- A thumb wheel that sets the motor speed of a handheld lab instrument by turning a potentiometer, 110° either way from the middle.
- Datum: the wheel's axis, with z = 0 at its underside.
- Housing: its outer edge is 9 mm from the axis on the thumb's side.
- Lower bearing: 3.0 mm hole, from z = -0.6 down to -1.7.
- Circuit board: z = 3.6 to 4.6, with a 3.0 mm hole on the axis.
- Potentiometer rotor: from z = 4.6, 3.1 mm high; opening 1.8 mm with a flat 0.5 mm from the axis. Turning it takes 6 N mm. It may carry neither side load nor stop load.
- Fixed peg on the frame: radius 6.4 to 8.3 mm, 24° wide, reaching down to z = 2.0.
- A thumb may push 10 N against an end stop.
- 30,000 a year.

The potentiometer must feel only torque, so the wheel carries its own bearings and stops. A 2.9 mm spindle runs in the housing below and in the board above, 0.05 mm clear a side. Only a 1.6 mm flatted end enters the rotor, its flat 0.4 mm from the axis, 0.1 mm loose all round. The bearings must be the closer fit: a 2.8 mm spindle could shift 0.1 mm before they stop it, so a 1.7 mm end would use up its 0.05 mm first and the rotor would take the load. The flatted end is 1.8 mm long, which puts 1.5 mm of it in the rotor. A thumb that presses up or down tilts the spindle, which is 6 mm long over its two bearings; that would shift the tip of a 3.1 mm end, as long as the rotor is high, 0.10 mm and leave no room, but shifts the short one only 0.08 mm. The wheel then turns about 9° either way from the middle of its play before the rotor follows.

At 24 mm across, the wheel stands about 3 mm out of the housing, enough for a thumb, and 6 N mm becomes 0.5 N at its edge. It's 3.2 mm thick, which leaves 0.4 mm under the board.

The peg runs in a track of 244 degrees, and 244 less the peg's 24 gives the 220 degrees of travel. A thumb's 10 N at 12 mm puts 16 N on the peg, about 7 MPa on the end wall, which ABS carries easily. The track floor is 1.6 mm thick, and a second recess opposite cores out what would be a thick lump. All of it is one injection moulding.

CAD program (build123d, mm):

```python
"""Speed wheel."""

import math
from build123d import *

DRAFT = 0.6
UP = (Align.CENTER, Align.CENTER, Align.MIN)
WHEEL_D = 24
WHEEL_Z = -4.4
WHEEL_THICK = 3.2
WHEEL_TURN = 110
PEG_R, PEG_ANGLE, TRACK_FLOOR = (6.4, 8.3), 12, 1.6  # the wheel's end stop
SPINDLE_D, JOURNAL_LONG, DRIVE_D, DRIVE_FLAT = 2.9, 1.7, 1.8, 0.5
DRIVE_LONG = 1.8  # short, so that a tilted spindle keeps its tip off the rotor
BOARD_Z = -0.8
BOARD_THICK = 1.0


def slab(x0, x1, y0, y1, z0, z1):
    return Solid.make_box(abs(x1 - x0), abs(y1 - y0), abs(z1 - z0), Plane((min(x0, x1), min(y0, y1), min(z0, z1))))


def post(d, high, taper=DRAFT):
    """A drafted pin along z, d across at its foot."""
    return Solid.make_cone(d / 2, d / 2 - high * math.tan(math.radians(taper)), high)


def turned(points):
    """A solid of revolution about z from (radius, z) corners."""
    return Solid.revolve(Face(Wire.make_polygon([(r, 0, z) for r, z in points])), 360, Axis.Z)


def sector(r0, r1, z0, z1, half_angle):
    """Part of a ring about z, centred on x."""
    section = Face(Wire.make_polygon([(r0, 0, z0), (r1, 0, z0), (r1, 0, z1), (r0, 0, z1)]))
    return Rot(0, 0, -half_angle) * Solid.revolve(section, 2 * half_angle, Axis.Z)


def spindle(more):
    """The flatted end: the outline of the rotor's opening, `more` larger all round."""
    with BuildPart() as shaft:
        Cylinder(DRIVE_D / 2 + more, DRIVE_LONG, align=UP)
        add(slab(DRIVE_FLAT + more, 3, -3, 3, 0, DRIVE_LONG), mode=Mode.SUBTRACT)
    return shaft.part


with BuildPart() as wheel:
    add(post(WHEEL_D, WHEEL_THICK, 1))
    fillet(wheel.edges().sort_by(Axis.Z)[-1], 0.8)
    for turn, half_angle in ((0, WHEEL_TURN + PEG_ANGLE), (180, 36)):  # the peg's track, and coring behind its ends
        add(Rot(0, 0, turn) * sector(2.6, PEG_R[1] + 0.3, TRACK_FLOOR, WHEEL_THICK, half_angle), mode=Mode.SUBTRACT)
    neck, r = BOARD_Z + BOARD_THICK - WHEEL_Z - 0.3, SPINDLE_D / 2  # it runs in the board and in the housing; its flatted end turns the rotor
    add(turned([(0, -JOURNAL_LONG), (r, -JOURNAL_LONG), (r, -0.5), (r + 1, -0.5), (r + 1, 0), (r, 0), (r, neck), (0, neck)]))
    add(Pos(0, 0, neck) * spindle(-0.1))  # looser than the bearings, so that the rotor feels only torque

result = wheel.part
```
